A safety scanner stands at each chamfered corner of a driverless vehicle, and this holder carries and guards it. Heights are from the floor. The chamfer's flat is 121 mm wide; it has M8 threads 32 mm to each side of its middle at 400 mm, and between them, at 372 mm, a cable grommet 25 mm across. The scanner weighs 1.15 kg, and its body is 106 mm wide and 104 mm deep. It stands with its foot at 340 mm on two M5 screws from below, 35 mm to each side and 72 mm out from the chamfer, and its window, which sees 275°, starts 88 mm above the foot. The corner gets kicked, so allow 500 N downward at the outer edge; 48 are needed a year.

It is a tray open at the front, laser-cut from 4.76 mm S235 with a floor, a back and two sides bent up. Three bends make it in one piece without welding, which suits 48 a year.

The floor is 135 x 125 mm, just longer than the reach of the scanner's body, 124 mm. Between the sides there are 125 mm for a body of 106. The sides rise 90 mm from the underside and end about 3 mm below the window, so they guard the body and don't block the view.

The back is only 110 mm wide, to lie on the chamfer's flat between its bends. The sides start 12.6 mm out from it, which leaves the corners free for bending.

A 500 N kick at 125 mm bends the back's foot with 62 N m, or about 150 MPa, below the 235 MPa yield. The 28 mm cable hole clears the grommet's rim.

The part in CadQuery (millimetres):

```python
"""Scanner nest. A tray, open toward -y, with its back on y = 0 and its underside on z = 0, which is 335 mm above the ground."""

import cadquery as cq

nest_w = 135
nest_out = 125
nest_z = (335, 425)
bracket_t, bend_r = 4.76, 4.8
nest_screws = [(-32, 400), (32, 400)]
scanner_out = 72
scanner_screw_x = 35
scanner_lead_z = 372
lead_d = 22
clear = {3: 3.4, 4: 4.5, 5: 5.5, 6: 6.6, 8: 9, 10: 11, 12: 13.5, 16: 17.5, 20: 22}


def shifted(points, origin):
    return [(origin[0] + u, origin[1] + v) for u, v in points]


nest_h, nest_set = nest_z[1] - nest_z[0], bracket_t + bend_r
nest_tab = nest_w - 2 * nest_set - 6

half = nest_w / 2

tray = (
    cq.Workplane("XZ")
    .workplane(offset=nest_set + 3)
    .moveTo(-half, nest_h)
    .lineTo(-half, nest_set)
    .tangentArcPoint((-half + nest_set, 0), relative=False)
    .lineTo(half - nest_set, 0)
    .tangentArcPoint((half, nest_set), relative=False)
    .lineTo(half, nest_h)
    .lineTo(half - bracket_t, nest_h)
    .lineTo(half - bracket_t, nest_set)
    .tangentArcPoint((half - nest_set, bracket_t), relative=False)
    .lineTo(-half + nest_set, bracket_t)
    .tangentArcPoint((-half + bracket_t, nest_set), relative=False)
    .lineTo(-half + bracket_t, nest_h)
    .close()
    .extrude(nest_out - nest_set - 3)
)

back = (
    cq.Workplane("YZ")
    .moveTo(-20, 0)
    .lineTo(-nest_set, 0)
    .tangentArcPoint((0, nest_set), relative=False)
    .lineTo(0, nest_h)
    .lineTo(-bracket_t, nest_h)
    .lineTo(-bracket_t, nest_set)
    .tangentArcPoint((-nest_set, bracket_t), relative=False)
    .lineTo(-20, bracket_t)
    .close()
    .extrude(nest_tab / 2, both=True)
)

scanner_holes = (
    cq.Workplane("XY")
    .pushPoints([(s * scanner_screw_x, -scanner_out) for s in (-1, 1)])
    .circle(clear[5] / 2)
    .extrude(bracket_t)
)

nest = tray.union(back).cut(scanner_holes)
for points, d in ((nest_screws, clear[8]), ([(0, scanner_lead_z)], lead_d + 6)):
    nest = nest.cut(
        cq.Workplane("XZ")
        .pushPoints(shifted(points, (0, -nest_z[0])))
        .circle(d / 2)
        .extrude(bracket_t)
    )

result = nest
```
